The electronics end of a small robot joint needs a cover. Datum: joint axis, z from the output face, 0° toward the side neck.

The housing is 76 mm outside and ends in a slanted rim, from z 86 at 0° down to z 62 at 180°. A 2 mm foam gasket lies on the rim and should be squeezed to about 1.35 mm. Three posts with M3 threads, 8 mm deep, end at z 92.1 on a 58 mm circle, at 60°, 180° and 300°. Inside, a round board of 66 mm sits at z 77.5, and wires arch over it to z 91.

Don't stand out beyond the housing, and keep under z 105 so the arm can fold. It must hold IP54, take knocks from hands, and come off for service. 75 a year.

A domed cover with a slanted edge and inner bosses would need a costly mould for 75 pieces a year. Printed in PA12 powder it needs no tool, the bosses need no draft, and nylon takes knocks without cracking. It is tumbled and painted.

The wall is 2 mm and the outside 76 mm, flush with the housing. The crown reaches z 100, so the inside clears the wires by about 7 mm. The shoulder is rounded to 9 mm outside and 7 mm inside, which keeps the wall even.

The edge is cut parallel to the rim and 1.35 mm above it. Three 10 mm bosses land on the posts at the same time, so the posts set the gasket's squeeze and a hard-driven screw can't crush it.

Each screw sits in a 6.5 mm well with 2 mm of nylon under its head. An M3 × 8 screw then enters the post by 6 mm, and its head lies below the surface.

The screws pass inside the gasket, which leaves their 3.4 mm holes unsealed. Under bare heads the cover would miss IP54, as water that stands in a well could seep through and down to the board. So each head is bedded on a ring of silicone sealant, renewed whenever the cover has been off. It is a neutral-cure grade, which gives off no acid to corrode the board.

The model, in FreeCAD:

```python
"""Small cap."""

import math
import FreeCAD as App
import Part
from FreeCAD import Vector

CLEARANCE = {3: 3.4, 4: 4.5, 5: 5.5, 6: 6.6, 8: 9, 10: 11, 12: 13.5}
CAP_HEAD = {3: 5.5, 4: 7, 5: 8.5, 6: 10, 8: 13, 10: 16, 12: 18}
BEARINGS = {"6802": (15, 24, 5), "6805": (25, 37, 7), "6901": (12, 24, 6), "30/8": (8, 22, 11), "32307B": (35, 80, 32.75), "33205": (25, 52, 22)}
STANDOFF, BOARD_T, CAP_WALL = 13, 1.6, 2
GASKET_GAP = 1.35
STANDOFF_ANGLES = (60, 180, 300)

# Z runs along the joint's axis from the output face to the cap, and the neck points along X.
radius = 38
neck_z = 45
rim_low = 62
top = 100
bearing = "6802"
shield_z = 59
post_r = 29
rim_high = neck_z + radius + 3
rim_slope = math.degrees(math.atan2(rim_high - rim_low, 2 * radius))
shield_top = shield_z + BEARINGS[bearing][2] + 0.5
board_z = shield_top + STANDOFF
post_top = board_z + BOARD_T + STANDOFF


def polar(radius, angle):
    return radius * math.cos(math.radians(angle)), radius * math.sin(math.radians(angle))


def counterbore(size, depth, head_depth):
    head, shank = CAP_HEAD[size] / 2 + 0.5, CLEARANCE[size] / 2
    return Part.makeCylinder(head, head_depth, Vector(0, 0, -head_depth)).fuse(
        Part.makeCylinder(shank, depth, Vector(0, 0, -depth)))


def rim_plane():
    """The slanted face between housing and cap."""
    return App.Placement(Vector(0, 0, (rim_low + rim_high) / 2), App.Rotation(Vector(0, 1, 0), -rim_slope))


def post_places(z):
    return [Vector(*polar(post_r, angle), z) for angle in STANDOFF_ANGLES]


def cap_solid(wall):
    """A domed round block with a rounded shoulder."""
    r, crown, shoulder = radius - wall, top - wall, radius // 4 - wall
    dome_r = (r * r + 4) / 4  # the dome rises 2 from the wall to the axis
    dome_centre = Vector(0, 0, crown - dome_r)
    lean = math.asin((r - shoulder) / (dome_r - shoulder))

    def toward(centre, distance, angle):
        """The point at a distance from centre, at an angle from Z towards X."""
        return centre + Vector(distance * math.sin(angle), 0, distance * math.cos(angle))

    shoulder_centre = toward(dome_centre, dome_r - shoulder, lean)
    apex = Vector(0, 0, crown)
    axis_foot = Vector(0, 0, rim_low - 5)
    wall_foot = Vector(r, 0, rim_low - 5)
    wall_end = Vector(r, 0, shoulder_centre.z)
    dome_end = toward(dome_centre, dome_r, lean)
    section = Part.Wire([
        Part.LineSegment(apex, axis_foot).toShape(),
        Part.LineSegment(axis_foot, wall_foot).toShape(),
        Part.LineSegment(wall_foot, wall_end).toShape(),
        Part.Arc(wall_end, toward(shoulder_centre, shoulder, (lean + math.pi / 2) / 2), dome_end).toShape(),
        Part.Arc(dome_end, toward(dome_centre, dome_r, lean / 2), apex).toShape(),
    ])
    return Part.Face(section).revolve(Vector(0, 0, 0), Vector(0, 0, 1), 360)


# The posts are left standing in the hollow
posts = [Part.makeCylinder(5, top - post_top, place) for place in post_places(post_top)]
hollow = cap_solid(CAP_WALL).cut(posts)
cover = cap_solid(0).cut(hollow)

# Keep what lies above the gasket
above = Part.makeBox(4 * radius, 4 * radius, 2 * radius, Vector(-2 * radius, -2 * radius, GASKET_GAP))
cover = cover.common(above.transformed(rim_plane().toMatrix()))

# each head is bedded on neutral-cure silicone, as the gasket doesn't seal these holes
screw_hole = counterbore(3, top - post_top, top - post_top - CAP_WALL)
cover = cover.cut([screw_hole.translated(place) for place in post_places(top)])

result = cover.removeSplitter()
Part.show(result)
```
